Students need to see the control board of a robot forearm, and plug into it, without opening anything. This shell closes the space above it. Datum: the elbow end on the forearm's axis, x toward the hand, z up.

- It meets the body at z = 6 and the front cover at x = 86. Its outside continues theirs: 82 wide and 38 high above the axis at the elbow, about 75 and 34 at x = 86.
- The body's end wall closes the elbow end. It stands up inside the shell from x = 0 to 5.5, with its edge 2.65 mm in from that outside.
- Plugs and leads on the board reach z = 31.
- M2 threads wait on two pads at x = 75, y = ±22, z = 24.
- At x = 24, y = ±35, M2 screws come up from the body.
- A power switch stays on the body when the shell comes off. Its frame takes the +y flank from x = 0 to 20, up to z = 18.5.
- A USB plug, 14 mm across, enters from above at x = 75, y = 0. Warm air leaves there too.
- Loads are knocks and handling only. 20 a year.

Clear resin, printed standing on the elbow end, shows the board and gives a double-curved shell without a mould. The wall is 2.5 mm, which leaves room above the plugs and leads, and 0.15 mm round the body's end wall.

Four M2 screws hold it. The front two go down through wells onto the pads, with 2.5 mm of wall under their heads. The rear two come from below, so this shell has bonded inserts there, in 7 mm columns along its flanks. A shallow well stands over each column, and a hoop, 6 mm wide and 1.2 deep, runs round the inside between them.

The round opening is 16 mm across, 2 more than the plug, and flares outward. It is also the air's way out.

The +y flank is cut away round the switch frame with 0.15 mm of play, so the shell lifts off and leaves switch and wires alone. The same 0.15 mm separates it from the front cover.

The part in CadQuery (millimetres):

```python
"""Rear cover. x counts from the near wrist axis, so the elbow end lies at x = -200."""

import math
import cadquery as cq

BOND = 0.1  # play of a journal or seat that stays as printed; too inexact to press, it is bonded or shut in
PLAY = 0.15  # gap to the switch frame and to the front cover
INSERT_D, INSERT_LENGTH = 3.5, 4
INSERT_HOLE = INSERT_D + BOND
M2_CLEAR = 2.4
M2_WELL = 4.6
BOSS_D = 7
ARM_ROWS = [(-200, -41, 41, -38, 38, (2.1, 2.1)), (-175, -41, 41, -38, 38, (2.2, 2.2)), (-140, -39, 40, -38, 36, (2.5, 2.5)),
            (-106, -36, 38, -36, 33, (2.8, 3.2)), (-85, -34, 36, -34, 31, (3.2, 4)), (-66, -33, 35, -32, 28, (3.6, 4.2)),
            (-41, -33, 34, -30, 24, (4, 4)), (-12, -33, 33, -29, 21, (4.5, 3.5)), (3, -33, 33, -28, 21, (4.5, 3.5)),
            (15, -28, 28, -27, 21, (4.5, 3.5))]
WALL, SPLIT_Z = 2.5, 6
ELBOW_X = -200
COVER_SEAM = -114
COVER_PADS, PAD_Z, BACK_SCREW, OPENING = (-125, 22), 24, (-176, 35), (-125, 16)
COVER_RIB, COVER_RIB_DEPTH, BACK_WELL_Z = (-182, -176), 1.2, 18.5  # the hoop inside the rear cover, and the floor of the well at each of its ends
SWITCH_BEZEL = (21, 15)
SWITCH_AT = (-189.5, 35.5, 5.7)
SIDES = (1, -1)
FAR = 300  # beyond any piece


def both(half):
    return (-half, half)


def grown(span, by):
    return (min(span) - by, max(span) + by)


def block(x, y, z):
    centre = tuple((a + b) / 2 for a, b in (x, y, z))
    return cq.Workplane("XY", origin=centre).box(*(b - a for a, b in (x, y, z)))


def uprights(points, z, d):
    return cq.Workplane("XY", origin=(0, 0, z[0])).pushPoints(points).circle(d / 2).extrude(z[1] - z[0])


def section(x, y0, y1, z0, z1, above, below, mid):
    """The outline across x: a superellipse, widest at height mid."""
    y, half, edges = (y0 + y1) / 2, (y1 - y0) / 2, []
    turns = [k * math.pi / 400 for k in range(401)]
    for high, power in ((z1 - mid, above), (z0 - mid, below)):
        rise = [abs(math.sin(t)) ** (2 / power) if 0 < k < 400 else 0 for k, t in enumerate(turns)]
        fine = [cq.Vector(x, y + half * math.copysign(abs(math.cos(t)) ** (2 / power), math.cos(t)), mid + high * r)
                for t, r in zip(turns, rise)]
        run = [0]
        for a, b in zip(fine, fine[1:]):
            run.append(run[-1] + (b - a).Length)
        points = [fine[0]]
        for k in range(1, 12):
            s = run[-1] * k / 12
            i = sum(r <= s for r in run) - 1
            points.append(fine[i] + (fine[i + 1] - fine[i]) * ((s - run[i]) / (run[i + 1] - run[i])))
        points.append(fine[-1])
        ways = [cq.Vector(0, 0, way * high).normalized() * (run[-1] / 12) for way in SIDES]
        edges.append(cq.Edge.makeSpline(points, tangents=ways, parameters=[float(k) for k in range(13)], scale=False))
    return cq.Wire.assembleEdges(edges)


def even(rows, count=20):
    """Rows at even steps, on curves that pass through the given ones without overshoot."""
    steps = [math.hypot(b[0] - a[0], max(abs(v - u) for u, v in zip(a[1:5], b[1:5]))) for a, b in zip(rows, rows[1:])]
    rates = [[(v - u) / h for u, v in zip(a, b)] for a, b, h in zip(rows, rows[1:], steps)]
    slopes = [rates[0], *([2 * p * q / (p + q) if p * q > 0 else 0 for p, q in zip(a, b)] for a, b in zip(rates, rates[1:])), rates[-1]]
    out = []
    for i in range(count):
        s, k = i * sum(steps) / (count - 1), 0
        while k < len(steps) - 1 and s > steps[k]:
            s, k = s - steps[k], k + 1
        t, h = s / steps[k], steps[k]
        out.append([(1 + 2 * t) * (1 - t) ** 2 * a + t * (1 - t) ** 2 * h * p + t * t * (3 - 2 * t) * b + t * t * (t - 1) * h * q
                    for a, b, p, q in zip(rows[k], rows[k + 1], slopes[k], slopes[k + 1])])
    return out


def arm_skin(wall=0.0):
    """A smooth solid along x through the arm's rows, moved in by wall."""
    rows = [(x, y0 + wall, y1 - wall, z0 + wall, z1 - wall, *n, 0) for x, y0, y1, z0, z1, n in ARM_ROWS]
    return cq.Workplane(obj=cq.Solid.makeLoft([section(*row) for row in even(rows)]))


def switch_frame(gap, inner):
    """The part of the flank that belongs to the body, so that the cover comes off and leaves the switch."""
    x, _, z = SWITCH_AT
    return block((ELBOW_X - 1, x + SWITCH_BEZEL[1] / 2 + 2 + gap), (inner, FAR), grown((z, z), SWITCH_BEZEL[0] / 2 + 2.3 + gap))


def make_rear_cover():
    """Clear shell over the board, with a round opening, a hoop, and a well over each rear screw."""
    pads = [(COVER_PADS[0], side * COVER_PADS[1]) for side in SIDES]
    screws = [(BACK_SCREW[0], side * BACK_SCREW[1]) for side in SIDES]

    hoop = block(COVER_RIB, both(FAR), (0, FAR)).cut(arm_skin(WALL + COVER_RIB_DEPTH))
    webs = (
        cq.Workplane("XY")
        .pushPoints([(BACK_SCREW[0], side * (BACK_SCREW[1] + FAR) / 2) for side in SIDES])
        .rect(5, FAR - BACK_SCREW[1])
        .extrude(FAR)
    )
    room = (
        arm_skin(WALL)
        .cut(hoop)
        .cut(uprights(pads, (PAD_Z, FAR), 17))
        .cut(uprights(screws, (0, FAR), BOSS_D))
        .cut(webs)
    )

    flare = (
        cq.Workplane("XZ", origin=(OPENING[0], 0, 0))
        .polyline([(0, 33.8), (OPENING[1] / 2, 33.8), (OPENING[1] / 2 + 3, 36.5), (0, 36.5)])
        .close()
        .revolve(360, (0, 0, 0), (0, 1, 0))
    )
    return (
        arm_skin()
        .intersect(block((ELBOW_X, COVER_SEAM - PLAY), both(FAR), (SPLIT_Z, FAR)))
        .cut(room)
        .cut(switch_frame(PLAY, SWITCH_AT[1] - 10))
        .cut(uprights([(OPENING[0], 0)], (0, 40), OPENING[1]))
        .cut(flare)
        .cut(uprights(pads, (0, 40), M2_CLEAR))
        .cut(uprights(pads, (PAD_Z + WALL, 40), M2_WELL))
        # the seat of a threaded insert, with room for the screw's tip
        .cut(uprights(screws, (SPLIT_Z, SPLIT_Z + INSERT_LENGTH), INSERT_HOLE))
        .cut(uprights(screws, (SPLIT_Z, BACK_WELL_Z + INSERT_LENGTH), INSERT_HOLE - 1))
        .cut(uprights(screws, (BACK_WELL_Z, 40), M2_WELL))
    )


result = make_rear_cover()
```
